Below the robot's front bumper the chassis is open. Close it, and carry the charging box there. x is measured rearward from the drive axle, z from the ground, y from the middle.

The floor's underside is at z 116. It reaches forward to x -160 between y ±165, slants back from there to y ±215 at x -106, and has M4 threads at x -145, y ±140. The bumper shelf's underside is at z 220.5. The chassis sides, outer faces at y ±258, begin at x -106. The tyres' inner sides are at y ±266 and reach forward to x -165.

The charging box bears with its rear at x -187. It is 170 wide, from z 114 to 210, and has bosses for tapping screws at y ±60, z 132 and 176. Its two leads come back at z 154, and a 2.5 mm sensor lead at y 30, z 197. The dock's contacts push lightly on the box. Keep 110 mm of ground clearance. Sixty a year.

The push is light and the shape is three upright faces, so I fold it from 2 mm 5052-H32, laser cut and powder coated white.

The middle face stands at x -187, where the box bears, and is 370 mm wide. Side faces slant back to y ±257.6 at about x -116, inside the tyres and 10 mm short of the chassis sides. The two upright folds stiffen the top edge, which is free and ends 0.4 mm under the bumper shelf.

At the bottom of the middle face a flange turns inward by 54 mm. It has to be that deep because the floor starts 27 mm behind the face. It lies under the floor at z 114 to 116, and two M4 screws from below hold it, so the skirt comes off downward with the bumper in place, once the leads are free.

Each side face has a bottom flange of its own, also at z 114 to 116. With the middle one alone, a slot 31 to 35 mm wide would stay open between each side face and the floor's slanting edge. The side flanges are 54 mm deep at the front and 45 mm at the rear, and so reach at least 11 mm under that edge. They meet the middle flange in a mitre with a 0.4 mm seam. Where the three folds meet, a 12 mm relief hole keeps the sheet from tearing; it stays open as a drain.

Four 4.5 mm holes take the box's screws. A 44 mm hole passes the charging leads, and a 6 mm one takes a grommet for the sensor lead.

The part in OpenSCAD (millimetres):

```openscad
// Skirt.

$fn = 96;
eps = 0.01;

SKIN = 2; // panels: sheet and inside bend radius
SKIN_R = 2;
SEAM = 0.4; // between neighbouring facets and panels
BODY_Y = 260;
BODY_BOTTOM = 114;
SKIRT_X = -187;
SKIRT_Y = 185;
SKIRT_CORNER_X = -114;
BUMPER_Z = 222;
BUMPER_T = 3;
DOCK_Z = [118, 190];
CLEAR_4 = 4.5; // clearance hole

INNER_Y = BODY_Y - SKIN - SEAM;
SKIRT_SCREWS = [for (y = [-140, 140]) [SKIRT_X + 42, y]];
SKIRT_LIP = [[-75, -235], [SKIRT_X + 54, -163]]; // inner edge of the bottom flanges, under the floor
DOCK_MIDDLE = (DOCK_Z[0] + DOCK_Z[1]) / 2;
DOCK_SCREWS = [for (y = [-60, 60], z = [-22, 22]) [y, DOCK_MIDDLE + z]];
FRONT_LEAD = [30, 197];

// outer face of the half with y < 0: rear end and front corner
rear = [SKIRT_X + (SKIRT_CORNER_X - SKIRT_X) * (INNER_Y - SKIRT_Y) / (BODY_Y - SKIRT_Y), -INNER_Y];
front = [SKIRT_X, -SKIRT_Y];
top = BUMPER_Z - BUMPER_T / 2 - SEAM;

bend_r = SKIN_R + SKIN; // outside bend radius
turn = atan2(rear[0] - front[0], front[1] - rear[1]); // from the front face to a side face
setback = bend_r * tan(turn / 2);
bend = front + [bend_r, setback]; // centre of the upright bend

function reversed(points) = [for (i = [len(points) - 1 : -1 : 0]) points[i]];

// An outline from its half with y < 0.
function both_sides(points) = concat(points, [for (p = reversed(points)) [p[0], -p[1]]]);

function arc(centre, r, from, to, n = 24) =
    [for (i = [0 : n]) let (a = from + (to - from) * i / n) centre + r * [cos(a), sin(a)]];

module both() {
    children();
    mirror([0, 1, 0]) children();
}

module holes(d, z0, z1, places = [[0, 0]]) {
    for (p = places)
        translate([p[0], p[1], z0 - eps])
            cylinder(d = d, h = z1 - z0 + 2 * eps);
}

// y and z of the front face become x and y, with z into the skirt
module on_face() {
    translate([SKIRT_X, 0, 0]) rotate([90, 0, 90]) children();
}

module walls() {
    outside = concat([rear], arc(bend, bend_r, 180 + turn, 180));
    inside = concat([rear + SKIN * [cos(turn), sin(turn)]], arc(bend, SKIN_R, 180 + turn, 180));
    translate([0, 0, BODY_BOTTOM + bend_r])
        linear_extrude(top - BODY_BOTTOM - bend_r)
            polygon(concat(both_sides(outside), reversed(both_sides(inside))));
}

module flanges() {
    edge = SKIRT_LIP[0] - rear;
    rear_end = rear + edge * bend_r / (edge * [cos(turn), sin(turn)]);
    seam = SKIRT_LIP[1] - front;
    translate([0, 0, BODY_BOTTOM])
        linear_extrude(SKIN)
            difference() {
                polygon(concat(both_sides([rear_end, bend]), reversed(both_sides(SKIRT_LIP))));
                both()
                    translate(front)
                        rotate(atan2(seam[1], seam[0]))
                            translate([0, -SEAM / 2])
                                square([norm(seam) + 1, SEAM]);
            }
}

// The bend from a wall to its flange, running toward -y.
module fold(length) {
    centre = [bend_r, bend_r];
    rotate([90, 0, 0])
        linear_extrude(length)
            polygon(concat(
                [[0, bend_r + eps]],
                arc(centre, bend_r, 180, 270),
                [[bend_r + eps, 0], [bend_r + eps, SKIN]],
                arc(centre, SKIN_R, 270, 180),
                [[SKIN, bend_r + eps]]
            ));
}

module folds() {
    translate([SKIRT_X, SKIRT_Y - setback, BODY_BOTTOM])
        fold(2 * (SKIRT_Y - setback));
    both()
        translate([front[0], front[1], BODY_BOTTOM])
            rotate(turn)
                translate([0, -setback, 0])
                    fold(norm(rear - front) - setback);
}

module skirt() {
    difference() {
        union() {
            walls();
            flanges();
            folds();
        }
        holes(12, BODY_BOTTOM, BODY_BOTTOM + 6, both_sides([front])); // relief where three folds meet
        holes(CLEAR_4, BODY_BOTTOM, BODY_BOTTOM + SKIN, SKIRT_SCREWS);
        on_face() {
            holes(CLEAR_4, 0, SKIN, DOCK_SCREWS);
            holes(44, 0, SKIN, [[0, DOCK_MIDDLE]]); // charging leads
            holes(6, 0, SKIN, [FRONT_LEAD]);
        }
    }
}

skirt();
```
